A small pressure tank for silicone cartridges, 300 a year, needs a floor that closes its steel tube (152 mm outside, 140 mm inside) against 7 bar of air and holds the tank on a sheet-steel cart. The cart has 9 mm holes for M8 bolts on a radius of 90 mm from the tank's axis, one at the front and the others 120 degrees to each side. On the axis an outlet socket with an M24 x 1.5 thread screws in from below and seals against the underside with a washer 32 mm across; the cartridge, 118 mm in diameter, stands on top.

Pressure sets the thickness. As a plate held loosely at its edge, 8 mm of steel sees 1.24 x 0.7 x 70² / 8² = 66 MPa. The outlet hole roughly doubles that at its rim, to about 130 MPa, against a yield of 235. It also gives the M24 thread 8 mm of length.

The blank is laser-cut from mild steel, which welds readily to the tube. The disc is 158 mm across, so a ledge of 3 mm stands out all round for the weld. Three rounded ears, 26 mm wide, reach out to the bolts. At a radius of 90 mm the bolt heads stay clear of that weld.

The laser cuts only a pilot in the middle; the hole is then drilled and tapped square to the underside, because the socket's washer seals there. The floor is powder coated with the tank after welding; the thread and a ring 34 mm across on the underside are masked, because the coat would jam the thread and the washer must seal on bare steel.

CAD program (build123d, mm):

```python
"""Tank floor."""

import math
from build123d import *

UP = (0, 0, 1)
DOWN = (0, 0, -1)
CUT = Mode.SUBTRACT
OUTLET_THREAD = 24
CLEAR = {3: 3.4, 4: 4.5, 5: 5.5, 6: 6.6, 8: 9, 10: 11}
TANK_D = 152
TANK_FLOOR = 8
TANK_THIRDS = (-90, 30, 150)
TANK_BOLTS = [(90 * math.cos(math.radians(a)), 90 * math.sin(math.radians(a))) for a in TANK_THIRDS]


def level(points, z, dx=0, dy=0):
    """A flat pattern, shifted and put at a height."""
    return [(x + dx, y + dy, z) for x, y in points]


def spots(points, way=UP):
    """Places whose z points along way, out of the work."""
    return [Plane(p, z_dir=way).location for p in points]


def drilled(points, way, d, depth):
    with Locations(*spots(points, way)):
        Cylinder(d / 2, depth, align=(Align.CENTER, Align.CENTER, Align.MAX), mode=CUT)


with BuildPart() as floor:
    with BuildSketch():
        Circle(TANK_D / 2 + 3)
        with PolarLocations(math.hypot(*TANK_BOLTS[0]) - 10, 3, start_angle=-90):
            SlotCenterToCenter(20, 26)
    extrude(amount=TANK_FLOOR)
    drilled(level(TANK_BOLTS, 0), DOWN, CLEAR[8], TANK_FLOOR)
    drilled([(0, 0, 0)], DOWN, OUTLET_THREAD, TANK_FLOOR)

result = floor.part
```
